- Right flank of the cover over a robot's front caster. One a year.
- Datum: centre plane (x, right side negative), body's front face (distance ahead), floor.
- Middle cover: its side face is at x -51, its webs 3 thick and 17 deep. Its profile lies 149 ahead up to height 110, then 140 at 154, 122 at 192, 96 at 221, 52 at 254 and 18 at 286; it ends at 322.
- Panel above it, 2 thick, on the body's front: its edge runs in a hollow curve of radius 32 from x -51 at height 323 to x -83 at 355, then straight outward.
- Body: 3.5 mm screws from behind at x -95, heights 100, 190 and 250.
- Caster: swings at radius 87 about a point 52 ahead, x 0.
- Caster pad: heights 128 to 138, reaching x -87, up to 112 ahead.
- Floor sensor at x -75: beam starts 82 ahead, 90 high, and points 45 degrees down and forward.
- Nothing below height 35.
- Load: half of a 300 N kick on the middle cover, 150 N to the rear.

A curved, hollow shape with a ledge on its side would need a split mould. Printed in PA12 it needs none.

The cheek runs from x -51 to -102 and follows the middle cover's profile, then rises above it to 344. Its walls are 3 thick. The outer edge is rounded by 28 and the top tip by 25, since shins and hands meet them. A square tip would also run 6 into the panel above.

A ledge 3 thick stands 4 out toward the middle cover, 17.08 under the face, which leaves 0.08 for glue behind the webs. A kick therefore presses on the ledge and does not only shear the glue: 150 N over about 240 × 3 mm of web is about 0.2 MPa.

The inner wall is cut away behind the ledge below 128 for the caster's swing, and up to 168 where the pad comes in. Back and underside are open, so the sensor sees the floor. Three blocks with 2.7 mm pilots take the screws.

The model, in FreeCAD:

```python
"""Right front cheek, drawn as the left one and mirrored. Ahead is -y, and the body's front face lies at y = -238; z is the height above the floor."""

import FreeCAD as App
import Part
from FreeCAD import Vector

BOND = 0.08
PRINT_WALL = 3
BODY_FRONT = -238
SKIRT_Z = 35
NOSE_Y, TONGUE_W, TONGUE_TOP, FRONT_CHEEK_X, FRONT_CHEEK_TOP, FRONT_CHEEK_EDGE = -387, 102, 322, 102, 344, 28
NOSE_LINE = [(NOSE_Y, 110), (-378, 154), (-360, 192), (-334, 221), (-290, 254)]
TONGUE_WAVE, WAVE_STEPS, FRONT_CHEEK_TIP = [(-256, 286), (-240, TONGUE_TOP + 6)], 16, 25
TONGUE_LAP = 17
TONGUE_LEDGE = 4
CHEEK_SCREWS = [(95, z) for z in (100, 190, 250)]      # a driver reaches them from inside the body, between the rails of its frame
CASTER_GAP_Z = 168
CASTER_H = 128
CASTER_PAD_Y = -350
PILOT = {2.9: 2.3, 3.5: 2.7}


def bore(places, d, depth):
    """Cylinders that go forward from the body's front face."""
    return [Part.makeCylinder(d / 2, depth, Vector(x, BODY_FRONT, z), Vector(0, -1, 0)) for x, z in places]


def block(xs, ys, zs):
    return Part.makeBox(xs[1] - xs[0], ys[1] - ys[0], zs[1] - zs[0], Vector(xs[0], ys[0], zs[0]))


def spline(points, tangents):
    curve = Part.BSplineCurve()
    curve.interpolate(Points=points, InitialTangent=tangents[0], FinalTangent=tangents[1])
    return curve


def nose_side(x, upper, tangent, inset=0):
    """The front cover seen from the side, or so far under its face: upright, then the wave of NOSE_LINE and upper, and straight on along tangent."""
    points = [Vector(x, y, z) for y, z in [*NOSE_LINE, *upper]]
    ends, rear = (Vector(0, 0, 1), Vector(0, *tangent)), BODY_FRONT + 90
    if inset:
        curve = spline(points, ends)
        face, length = curve.toShape(), curve.length()
        points = []
        for k in range(WAVE_STEPS + 1):
            u = curve.parameterAtDistance(length * k / WAVE_STEPS, curve.FirstParameter)
            along = face.tangentAt(u)
            points.append(face.valueAt(u) + Vector(0, along.z, -along.y) * inset)
    wave = spline(points, ends).toShape()
    beyond = points[-1] + ends[1] * 60
    outline = Part.makePolygon([
        points[-1],
        beyond,
        Vector(x, rear, beyond.z),
        Vector(x, rear, 0),
        Vector(x, NOSE_Y + inset, 0),
        points[0],
    ])
    return Part.Face(Part.Wire([wave, *outline.Edges]))


def behind_front(shape, top=FRONT_CHEEK_TOP + 100):
    """Cuts off what lies inside the body or under its skirt, and above top."""
    return shape.common(block((0, FRONT_CHEEK_X + 10), (NOSE_Y - 10, BODY_FRONT), (SKIRT_Z, top)))


def tongue_layer(outer, inner, x0, x1):
    """What lies between two depths under the face of the middle cover, here called the tongue, from x0 to x1."""
    along = Vector(x1 - x0, 0, 0)
    layer = nose_side(x0, TONGUE_WAVE, (0, 1), outer).extrude(along)
    layer = layer.cut(nose_side(x0, TONGUE_WAVE, (0, 1), inner).extrude(along))
    return behind_front(layer, TONGUE_TOP)


def cheek_solid(inset):
    wave, (x0, x1) = [(-271, 280), (-261, 312), (BODY_FRONT + 8, FRONT_CHEEK_TOP + 6)], (TONGUE_W / 2 + inset, FRONT_CHEEK_X - inset)
    cheek = nose_side(x0, wave, (0.8, 0.6), inset).extrude(Vector(x1 - x0, 0, 0))
    edges = [e for e in cheek.Edges if isinstance(e.Curve, Part.BSplineCurve) and abs(e.CenterOfMass.x - x1) < 0.01]
    cheek = cheek.makeFillet(FRONT_CHEEK_EDGE - inset, edges)

    top = FRONT_CHEEK_TOP - inset
    tip = block((x0, x0 + FRONT_CHEEK_X), (NOSE_Y - 1, 0), (top - 2 * FRONT_CHEEK_TOP, top))
    corner = [e for e in tip.Edges if abs(e.CenterOfMass.x - x0) < 0.01 and abs(e.CenterOfMass.z - top) < 0.01]
    tip = tip.makeFillet(FRONT_CHEEK_TIP - inset, corner)
    return cheek.common(tip)


def make_left_front_cheek():
    inner, ledge = TONGUE_W / 2, TONGUE_LAP + BOND
    cheek = behind_front(cheek_solid(0))
    cheek = cheek.cut(cheek_solid(PRINT_WALL))
    cheek = cheek.cut(block((inner, inner + PRINT_WALL), (NOSE_Y + ledge + PRINT_WALL, 0), (0, CASTER_H)))
    cheek = cheek.cut(block((inner, inner + PRINT_WALL), (CASTER_PAD_Y - 3, 0), (0, CASTER_GAP_Z)))
    cheek = cheek.fuse(tongue_layer(ledge, ledge + PRINT_WALL, inner - TONGUE_LEDGE, inner + PRINT_WALL))
    for x, z in CHEEK_SCREWS:
        cheek = cheek.fuse(block((x - 6, FRONT_CHEEK_X - 1.5), (BODY_FRONT - 14, BODY_FRONT), (z - 6, z + 6)))
    cheek = cheek.removeSplitter()
    for hole in bore(CHEEK_SCREWS, PILOT[3.5], 13):
        cheek = cheek.cut(hole)
    return cheek


part = make_left_front_cheek()

result = part.mirror(Vector(0, 0, 0), Vector(1, 0, 0))
Part.show(result)
```
